- The part holds a drone's battery deck above its floor plate, at a clear distance of 27 mm.
- Datum: the post's axis and the top of the floor plate.
- Both plates are 3 mm thick with 3.3 mm holes on the axis. Screws reach 5 mm past the floor plate and 7 mm past the deck.
- A plastic side cover snaps onto the post from outside, between 17.5 and 22.5 mm up, and needs a round surface there.
- The edge of a circuit board passes 2.8 mm from the axis on the inner side, about 4 to 5 mm up.
- Load: up to 25 N from the battery, if one post takes it all; more in a crash.
- Outdoor use, and the deck is removed often.
- Yearly need: 2,000.

A round post between two screws is bar work, so it is turned from 6061-T6 and anodised black. The threads stand repeated opening of the deck better than a plastic post's would.

The circuit board limits the radius to less than 2.8 mm. I take 5 mm diameter, which leaves 0.3 mm to the board and 1 mm of wall around an M3 thread. In that threaded section 25 N gives 25 / 12.6 = 2 MPa, so the wall is set by handling and crashes.

Both ends are threaded 8 mm deep, enough for the 7 mm of the upper screw, and drilled to 9.5 mm for the tap's lead. That leaves 8 mm solid in the middle. Both ends are alike, so the post cannot be fitted upside down. The 0.3 mm chamfers remove the burr. The shaft is plain over its whole length, so the cover's clip can slide as well as snap.

The part in CadQuery (millimetres):

```python
"""Standoff."""

import cadquery as cq

STANDOFF_L = 27
TAP_DRILL = {2: 1.6, 2.5: 2.05, 3: 2.5}
STANDOFF_D, STANDOFF_THREAD, STANDOFF_DRILL = 5, 8, 9.5
LEAD_IN = 0.3
length = STANDOFF_L

post = (
    cq.Workplane("XY")
    .circle(STANDOFF_D / 2)
    .extrude(length)
    .faces("<Z or >Z")
    .edges()
    .chamfer(LEAD_IN)
)
for end in ("<Z", ">Z"):  # M3 at both ends
    post = (
        post.faces(end)
        .workplane(origin=(0, 0, 0))
        .cboreHole(TAP_DRILL[3], 3, STANDOFF_THREAD, depth=STANDOFF_DRILL)
    )

result = post
```
